Needed: the shaft of a small fan rotor, 30,000 a year, running at 2,950 rpm for 35,000 hours.

Datum is the front face of the front bearing, with z rearward.
- Bearings: 5 mm bore, 5 mm wide, at z = 0 to 5 and z = 24 to 29. Both inner rings have to slide on by hand.
- Rotor bush: bore 4.96 mm H7, from z = -15 to -0.4. It must hold the shaft for good and pass a starting torque of 0.084 N·m. The shaft may stand up to 1 mm out of its front.
- A spring in front of the front bearing pushes the rotor forward with 8 N. The shaft has to pass this pull to the rear face of the rear bearing, and it must be possible to take the rotor out again.
- A sealing film closes the tube at z = 31.5. In a jolt the rotor can move 0.4 mm toward it.

One diameter serves both fits. Ground to 4.99 mm h6, the shaft slides into the 5 mm bearings and is 0.010 to 0.030 mm tight in the bush. That allows a plain bar, ground from end to end with no shoulder.

The steel is stainless 420, turned, then hardened so that the sliding bearing rings do not wear it. Torque hardly loads it: 16 x 84 / (π x 4.99³) = 3.4 MPa.

A groove, 3.2 mm in diameter and 0.65 mm wide, begins at z = 29, flush with the rear bearing's back. It takes a standard retaining clip, which passes the 8 N to the inner ring and can be pulled off again.

The shaft is 46.2 mm long, from z = -15.5 to 30.7. That leaves 1 mm of steel behind the groove and 0.8 mm to the film, of which 0.4 mm remains after a jolt. Chamfers of 0.3 mm lead it into bush and bearings.

CAD program (build123d, mm):

```python
"""Shaft, drawn with z rearward from its front end, which is at z = -15.5 in the brief.

REAR_BEARING_Z and SHAFT_Z are counted from the fan's inlet, 23.5 in front of the brief's datum.
"""

from build123d import *

BEARING_BORE = 5
BEARING_W = 5
SHAFT_D = BEARING_BORE - 0.01
REAR_BEARING_Z = 47.5
SHAFT_Z, SHAFT_LENGTH, GROOVE_D, GROOVE_W = 8, 46.2, 3.2, 0.65  # groove for DIN 6799 3.2
GROOVE_Z = REAR_BEARING_Z + BEARING_W - SHAFT_Z
UP = (Align.CENTER, Align.CENTER, Align.MIN)


def make_ring(outer, bore, length):
    with BuildPart() as ring:
        Cylinder(outer / 2, length, align=UP)
        Hole(bore / 2)
    return ring.part


with BuildPart() as shaft:
    Cylinder(SHAFT_D / 2, SHAFT_LENGTH, align=UP)
    chamfer(shaft.edges().filter_by(GeomType.CIRCLE), 0.3)
    with Locations((0, 0, GROOVE_Z)):
        add(make_ring(2 * SHAFT_D, GROOVE_D, GROOVE_W), mode=Mode.SUBTRACT)

result = shaft.part
```
